Forty-two of these, hinged in a loop, form one track of a small indoor robot. Sizes in mm; across the track, positions run from its middle.

- Hinge pitch under pull: 9.2. Steel pins join the links: 1.2 diameter, 33.5 long, with a knurl 4.5 long and 1.35 over its crests at one end. The pin must stay fixed in one link while the next turns on it.
- Sprocket: two discs, 2 thick, centred at ±9.5, with 17 teeth 3.7 wide at the root and a 47 rim. Spacers between the discs reach a radius of 15.7.
- Idler: two plain 47 discs in the same places, floating 0.4 sideways.
- The track must stay on during turns on the spot and grip a smooth floor.
- The frame stands 25 from the track's middle.
- Pull: 40 N.
- 168,000 a year.

At 168,000 a year the link is moulded, in acetal, which runs on steel pins without oil. The mould parts in the plane of the pins, and a side core from each edge forms the two bores.

Four wide knuckles take three narrow ones, 4 mm wide, of the next link. The wide ones have a 1.25 mm bore, which the pin's knurl bites into at one end; the narrow ones run free at 1.4 mm. That bore is set back by 0.1 mm, half its play, so the pulled pitch is 9.2 mm. Its walls are 0.8 mm: 40 N / (3 x 4 x 2 x 0.8 mm²) = 2.1 MPa.

Windows of 4.2 x 3 mm admit the teeth. Two guide horns run between the wheel discs. Their tips stand 1.4 mm inside the discs, so they still enter when the track has shifted, and clear the spacers by 2.4 mm. A cleat 3.8 mm above the pins meets the floor; the grip of hard acetal there is to be tested. At 40 mm wide, the link leaves 5 mm to the frame.

CAD program (build123d, mm):

```python
"""Track link."""

import math
from build123d import *

SHEET = 2                           # thickness of the wheel discs
EDGE = 0.3
PITCH = 9.2
TRACK_WIDTH, HINGE_WIDTH = 40, 35.5
KNUCKLE_R = 1.5
KNUCKLE_PLAY = 0.2                  # round and beside each knuckle
TONGUE_W = 4                        # the three narrow knuckles
SHOE_HALF = 1                       # half the thickness of the shoe
SHOE_END = PITCH / 2 - KNUCKLE_R - KNUCKLE_PLAY
FLAP_ROOT, FLAP_END, FLAP_TIP = 16.5, 2.5, 0.3
CLEAT_H, CLEAT_TOP, CLEAT_END, CLEAT_SLOPE = 3.8, 2.2, 16, 1.7
CLEAT_MARKS = [(2.8, -25), (7, -25), (11.6, 30)]    # place across, slant
MARK_W, MARK_DEPTH = 0.5, 0.25
GATE_D, GATE_RING = 1, 1.8          # the gate's pip and the ring sunk round it
PANELS = [(2.6, 7.1), (11.9, 15.5)]                 # sunk panels, from and to across
PANEL_DEPTH, PANEL_END = 0.6, 1.8
RIBS, RIB_W = [2.2, 7.5, 11.5], 0.8
WINDOW_L, WINDOW_W, WINDOW_CORNER = 4.2, 3, 0.4
HORN_H, HORN_ROUND = 6.5, 0.4
HORN_ROOT, HORN_TIP = (7, 4, 2), (6.6, 2.6, 1)      # place across, length, thickness: the tip stands 1.4 inside the wheel's disc
GRIP_BORE, RUN_BORE = 1.25, 1.4
PIN_D = 1.2
BORES = [(-PITCH / 2, GRIP_BORE), (PITCH / 2 - (RUN_BORE - PIN_D) / 2, RUN_BORE)]
SPACER_L = 17
DISC_SPACING = SPACER_L + SHEET
TONGUES = (-DISC_SPACING / 2, 0, DISC_SPACING / 2)  # the outer two ride on the discs
DOWN = (Align.CENTER, Align.CENTER, Align.MAX)


def polar(radius, degrees):
    return radius * math.cos(math.radians(degrees)), radius * math.sin(math.radians(degrees))


def tangent(point, centre, radius):
    """Where a straight line from the point touches the circle, on its clockwise side."""
    dx, dy = point[0] - centre[0], point[1] - centre[1]
    x, y = polar(radius, math.degrees(math.atan2(dy, dx) - math.acos(radius / math.hypot(dx, dy))))
    return centre[0] + x, centre[1] + y


def cleat_profile():
    """Side view of the cleat, standing on its knuckle."""
    x, z = tangent((CLEAT_TOP / 2, CLEAT_H), (0, 0), KNUCKLE_R)
    with BuildSketch() as sketch:
        with BuildLine(Location((-PITCH / 2, 0))):
            Polyline((x, z), (CLEAT_TOP / 2, CLEAT_H), (-CLEAT_TOP / 2, CLEAT_H), (-x, z))
            ThreePointArc((-x, z), (0, -KNUCKLE_R), (x, z))
        make_face()
    return sketch.sketch


def tongue_rooms():
    """The pockets under the cleat in which the next link's narrow knuckles turn."""
    room = KNUCKLE_R + KNUCKLE_PLAY
    with BuildPart() as rooms:
        with BuildSketch(*[Plane.XZ.offset(y) for y in TONGUES]):
            with Locations((-PITCH / 2, 0)):
                Circle(room)
                Polygon((room, 0), (0, room), (-2 * room, room), (-2 * room, -room), (room, -room), align=None)
        extrude(amount=TONGUE_W / 2 + KNUCKLE_PLAY, both=True)
    return rooms.part


front, rear, edge = -PITCH / 2, PITCH / 2, TRACK_WIDTH / 2
with BuildPart() as link:
    # shoe with a thin flap at each edge, and its four sunk panels
    with BuildSketch(Plane.YZ.offset(front)):
        Polygon((-edge, -SHOE_HALF), (edge, -SHOE_HALF), (edge, FLAP_TIP), (FLAP_ROOT, SHOE_HALF),
                (-FLAP_ROOT, SHOE_HALF), (-edge, FLAP_TIP), align=None)
    extrude(amount=SHOE_END - front)
    with BuildSketch():
        for x, notch_from in ((front, HINGE_WIDTH / 2), (rear, FLAP_ROOT)):
            with Locations((x, -edge), (x, edge)):
                Rectangle(PITCH - 2 * FLAP_END, 2 * (edge - notch_from))
    extrude(amount=SHOE_HALF, both=True, mode=Mode.SUBTRACT)
    with BuildSketch(Plane.XY.offset(SHOE_HALF)):
        for inner, outer in PANELS:
            with Locations((PANEL_END, 0)), GridLocations(0, inner + outer, 1, 2):
                Rectangle(PANEL_END - front, outer - inner, align=(Align.MAX, Align.CENTER))
    extrude(amount=-PANEL_DEPTH, mode=Mode.SUBTRACT)
    # wide knuckles, and the cleat over them, which slopes down at its ends
    with Locations(Location((front, 0, 0), (90, 0, 90))):
        Cylinder(KNUCKLE_R, HINGE_WIDTH)
    extrude(Plane.XZ * cleat_profile(), amount=CLEAT_END, both=True)
    chamfer(link.edges().filter_by(Axis.X).group_by(Axis.Z)[-1], CLEAT_SLOPE)
    # narrow knuckles
    with BuildSketch(*[Plane.XZ.offset(y) for y in TONGUES]):
        with Locations((rear, 0)):
            Circle(KNUCKLE_R)
            Rectangle(rear, 2 * SHOE_HALF, align=(Align.MAX, Align.CENTER))
    extrude(amount=TONGUE_W / 2, both=True)
    # a haunch at the cleat's root keeps a full wall round each pocket, and backs the bar that the tooth drives
    with BuildSketch(*[Plane.XZ.offset(y) for y in TONGUES]):
        Polygon((-WINDOW_L / 2, SHOE_HALF), (front, CLEAT_H), (front, SHOE_HALF), align=None)
    extrude(amount=TONGUE_W / 2, both=True)
    # ribs that sweep up into the cleat, and the marks on its crest
    crest = (front + CLEAT_TOP / 2, CLEAT_H)
    with BuildSketch(*[Plane.XZ.offset(sign * y) for y in RIBS for sign in (1, -1)]):
        with BuildLine():
            Polyline(crest, (front, CLEAT_H), (front, 0), (0, 0), (0, SHOE_HALF))
            RadiusArc((0, SHOE_HALF), crest, PITCH / 2)
        make_face()
    extrude(amount=RIB_W / 2, both=True)
    with BuildSketch(Plane.XY.offset(CLEAT_H)):
        for y, slant in CLEAT_MARKS:
            with Locations(Location((front, y), slant), Location((front, -y), -slant)):
                Rectangle(2 * CLEAT_TOP, MARK_W)
        with Locations((front, 0)):
            Circle(GATE_RING / 2)
            Circle(GATE_D / 2, mode=Mode.SUBTRACT)
    extrude(amount=-MARK_DEPTH, mode=Mode.SUBTRACT)
    # guide horns, whose sloping outer faces and round tips lead them in between the wheel discs
    for sign in (1, -1):
        for depth, (y, length, thickness) in ((SHOE_HALF, HORN_ROOT), (HORN_H, HORN_TIP)):
            with BuildSketch(Plane((0, sign * y, -depth))):
                Rectangle(length, thickness)
        loft(ruled=True)
    fillet(link.edges().group_by(Axis.Z)[0], HORN_ROUND)
    # windows for the sprocket's teeth, pockets for the next link, pin bores
    with BuildSketch():
        with GridLocations(0, DISC_SPACING, 1, 2):
            RectangleRounded(WINDOW_L, WINDOW_W, WINDOW_CORNER)
    extrude(amount=SHOE_HALF, both=True, mode=Mode.SUBTRACT)
    add(tongue_rooms(), mode=Mode.SUBTRACT)
    for x, bore in BORES:
        with Locations(Location((x, 0, 0), (90, 0, 0))):
            Hole(bore / 2)
    with Locations(*[Location((front, y, 0), (90 if y < 0 else -90, 0, 0)) for y in (-HINGE_WIDTH / 2, HINGE_WIDTH / 2)]):
        Cone(GRIP_BORE / 2, GRIP_BORE / 2 + EDGE, EDGE, align=DOWN, mode=Mode.SUBTRACT)     # lead-ins for the pin

result = link.part
```
